Technicians pull a small plug-in module out of its rack by a thin wire handle, which is hard on the finger and hard to see. The crossbar needs something softer and darker on it.
- Crossbar: 0.8 mm wire, straight for 5.15 mm either side of its middle, with bends of 1.2 mm radius beyond. The wire is already bent when this part goes on; its two free ends are 1.2 mm apart.
- Two catches touch the bare wire from 4.75 mm either side of the middle outward, and must stay clear.
- Fibre plugs move below: nothing lower than 0.65 mm under the wire's axis.
- It mustn't slide along or turn freely under a 12.5 N pull.
- Indoor use, up to 70 °C; 300,000 a year.

The wire is bent first, so a tight tube couldn't be pushed round its corners. A heat-shrink sleeve can: it is supplied wide, threaded on from a free end, and shrunk in place with hot air. It is black TPE, cut to length from tube, with no tool of its own.

Shrunk, its free bore would be 0.72, so it grips the 0.8 wire all round. The outside is 1.2 free and about 1.25 stretched over the wire, which puts its underside 0.62 below the axis, within the 0.65 allowed. A free outside of 1.3 would stretch to about 1.35 and reach 0.67 below the axis, 0.02 too low. A length of 9.3 ends 0.1 short of the catches on either side and gives the finger nearly all of the straight.

CAD program (FreeCAD, mm):

```python
"""Grip."""

import FreeCAD as App
import Part
from FreeCAD import Vector

GRIP_D, GRIP_BORE, GRIP_L = 1.2, 0.72, 9.3  # 2:1 heat-shrink sleeve, as it is when shrunk

origin = Vector(0, 0, 0)
axis = Vector(0, 1, 0)

outer = Part.makeCylinder(GRIP_D / 2, GRIP_L / 2, origin, axis)
bore = Part.makeCylinder(GRIP_BORE / 2, GRIP_L / 2, origin, axis)
half = outer.cut(bore)

result = half.fuse(half.mirror(origin, axis))
Part.show(result)
```
